- Holds three live copper risers at a fixed distance from a steel rail, and from one another, during a short circuit.
- Datum: x from the middle riser, y forward from the rail's front face.
- Risers: 60.3 wide, 9.5 thick, upright, at x -115, 0 and 115. Their rear faces are at y 76.
- A straight clamp bar lies across their front faces. Two M8 bolts at x ±57.5 come through the rail and draw the clamp in.
- Order of fitting: this part, risers, clamp.
- Sideways force at 105 kA peak: about 7 kN on a riser; the three add up to zero at every moment.
- 400 V between risers, 230 V to the rail.
- Number: 400 a year.

If each riser had its own post, 7 kN would go into the rail. One plate across all three lets the forces cancel inside it, so the bolts and the rail see little of them.

The plate is GPO-3 glass-polyester, 332 x 85 x 20 mm, standing on the rail by its edge. It insulates over the 76 mm to the rail. The bolts are earthed steel too, and nearer: 57.5 - 4 - 30.2 = 23 mm from the copper's edges, still ample for 230 V. Routing suits 400 a year.

Three notches, 0.6 mm wider than the copper, take the risers' edges. Each side bears on 9.2 x 20 mm: 7,000 / 184 = 38 MPa. The notches are 0.3 mm shallower than the copper is thick, so the clamp presses on the risers and not on the comb.

Relief holes of 7 mm in the notch floors let the square copper edges seat fully. The two 9 mm bolt holes run 85 mm through the plate's edge, so they are drilled from both sides.

The model, in build123d:

```python
"""Riser comb. Its notches take the edges of all three risers, so that the forces of a fault cancel in it and don't reach the rail.
Here the middle riser is at x 400 and the rail's front face at y 530, and y runs toward the rail."""

import math
from build123d import *

WIDTH = 800
DEPTH = 580
MIDDLE = WIDTH / 2
POST_D = 50
REAR_RAIL_Y = DEPTH - POST_D
RISER_W = 60.325
RISER_T = 9.525
SUPPORT_T = 20
POLE_PITCH = 115
POLE_XS = [MIDDLE + k * POLE_PITCH for k in (-1, 0, 1)]
RISER_Y = REAR_RAIL_Y - 76  # the risers' rear faces
BRACE_L = 332
BRACE_PLAY = 0.6
BRACE_NIP = 0.3
BRACE_RELIEF = 7
BRACE_BOLT_XS = (MIDDLE - POLE_PITCH / 2, MIDDLE + POLE_PITCH / 2)
ADD, CUT = Mode.ADD, Mode.SUBTRACT
WAYS = {"X": (1, 0, 0), "Y": (0, 1, 0), "Z": (0, 0, 1)}


def plane(axis, at):
    return {"X": Plane.YZ.offset(at), "Y": Plane.XZ.offset(-at), "Z": Plane.XY.offset(at)}[axis]


def prism(sketch, axis, start, end, mode=ADD, draft=0):
    """Extrudes a sketch along an axis; with draft it narrows toward the end."""
    way = Vector(WAYS[axis]) * math.copysign(1, end - start)
    faces = [face if face.normal_at().dot(way) > 0 else -face for face in (plane(axis, start) * sketch).faces()]
    extrude(faces, amount=abs(end - start), dir=way, taper=draft, mode=mode)


def pattern(sketch, points):
    return Sketch([Pos(*point) * sketch.face() for point in points])


def circles(d, points=((0, 0),)):
    with BuildSketch() as sketch:
        Circle(d / 2)
    return pattern(sketch, points)


def rectangles(w, h, points=((0, 0),), r=0):
    with BuildSketch() as sketch:
        RectangleRounded(w, h, r) if r else Rectangle(w, h)
    return pattern(sketch, points)


def block(xs, ys, zs, mode=ADD):
    with Locations(tuple(sum(span) / 2 for span in (xs, ys, zs))):
        Box(*(abs(b - a) for a, b in (xs, ys, zs)), mode=mode)


def about(size, middle=0):
    return middle - size / 2, middle + size / 2


def holes(d, points, axis, start, end):
    prism(circles(d, points), axis, start, end, CUT)


notch, plate = RISER_W + BRACE_PLAY, about(SUPPORT_T)
with BuildPart() as comb:
    block(about(BRACE_L, MIDDLE), (RISER_Y - RISER_T + BRACE_NIP, REAR_RAIL_Y), plate)
    prism(rectangles(notch, RISER_T, [(x, RISER_Y - RISER_T / 2) for x in POLE_XS]), "Z", *plate, CUT)
    holes(BRACE_RELIEF, [(x, RISER_Y) for pole in POLE_XS for x in about(notch - BRACE_RELIEF, pole)], "Z", *plate)
    holes(9, [(x, 0) for x in BRACE_BOLT_XS], "Y", RISER_Y - RISER_T, REAR_RAIL_Y)

result = comb.part
```
